Used pipette tips must leave our benchtop robot through its left wall without being touched. Design the piece that guides them out. Measure x inward from the wall's outer face, y from the middle of its slot, z from the bench, in mm.

Eight tips, each 51 long and 7 across, fall in a row 70 long in y. They come down a tube, 60 x 80 outside, at x 72 to 132. Its lower edge slants from z 105.7 down to 98.3 at the far side.

A plate lies above at z 108; the housing's top, at z 106, reaches in to x 39. The floor pan's upper face is at z 17, from x 3 inward. The wall's slot is 87 wide, open below and ends at z 78, with M3 threads at y ±48.5, z 30 and 70.

The tips are wet with biological samples, and the piece is wiped in place with 70% ethanol. 100 a year.

Tips have to slide by their own weight, so the slope comes first. At 31° (tan 31° = 0.60) they slide as long as friction stays below 0.6. Between the pan at the wall and the tube's far edge no more than about 32° fits.

I fold the chute from 1 mm stainless 304 and polish it, as it meets samples and ethanol. The floor runs on to x 138, past the tube's far side. The side walls stand 82 mm apart, 1 mm clear of the tube on each side, and rise to z 107. The tube's edge dips between them, so no tip can jump out.

At the wall about 58 mm stay open above the floor, more than a 51 mm tip standing upright. Two flanges lie on the wall's outside, cover the edges of the slot and take the M3 screws. A rounded lip carries the tips 17 mm clear of the wall.

The model, in CadQuery:

```python
"""Chute."""

import cadquery as cq

CLEAR = {2.5: 2.9, 3: 3.4, 4: 4.5, 5: 5.5, 6: 6.6}  # ISO 273 clearance holes


def grid(firsts, seconds):
    return [(a, b) for a in firsts for b in seconds]


def about(middle, width):
    return middle - width / 2, middle + width / 2


COLLAR = (60, 80)
CHUTE_W, CHUTE_T, CHUTE_SLOPE, CHUTE_Z = COLLAR[1] + 2, 1, 31, (18, 77)
CHUTE_SCREWS = grid(about(0, CHUTE_W + 15), (30, 70))

low, top = CHUTE_Z
slope = cq.Location((0, 0, low), (0, 1, 0), -CHUTE_SLOPE)
side, start, end = (CHUTE_W + CHUTE_T) / 2, 6, 161
inner, outer = side - CHUTE_T / 2, side + CHUTE_T / 2
corners = [(slope * cq.Location(p)).toTuple()[0] for p in [(start, 0, 2), (end, 0, 2), (end, 0, 7)]]
foot, heel, crest = [(x, z) for x, y, z in corners]

# tray, with an inner bend radius of one thickness
hollow = (
    cq.Workplane("XY", origin=(start, 0, CHUTE_T / 2))
    .box(end - start, 2 * inner, 3 - CHUTE_T / 2, centered=(False, True, False))
    .edges("|X and <Z")
    .fillet(CHUTE_T)
)
tray = (
    cq.Workplane("XY", origin=(start, 0, -CHUTE_T / 2))
    .box(end - start, 2 * outer, 3 + CHUTE_T / 2, centered=(False, True, False))
    .edges("|X and <Z")
    .fillet(2 * CHUTE_T)
    .cut(hollow)
)
lip = cq.Workplane("XY").box(40, CHUTE_W - 2 * CHUTE_T, CHUTE_T).edges("|Z").fillet(10)
tray = cq.Workplane(obj=tray.union(lip).val().moved(slope))

# side wall and its folded screw flange
wall = (
    cq.Workplane("XZ", origin=(0, side, 0))
    .polyline([foot, heel, crest, (45, crest[1]), (7, top), (1, top), (1, low + 7)])
    .close()
    .extrude(CHUTE_T / 2, both=True)
)
flange = (
    cq.Workplane("XY", origin=(0, 0, low + 7))
    .moveTo(2, inner)
    .lineTo(CHUTE_T, inner)
    .tangentArcPoint((-CHUTE_T, inner + 2 * CHUTE_T), relative=False)
    .lineTo(-CHUTE_T, side + 11.5)
    .lineTo(0, side + 11.5)
    .lineTo(0, outer + CHUTE_T)
    .tangentArcPoint((CHUTE_T, outer), relative=False)
    .lineTo(2, outer)
    .close()
    .extrude(top - low - 7)
)
wall = wall.union(flange)

screws = cq.Workplane("YZ").pushPoints(CHUTE_SCREWS).circle(CLEAR[3] / 2).extrude(-CHUTE_T)

result = tray.union(wall).union(wall.mirror("XZ")).cut(screws)
```
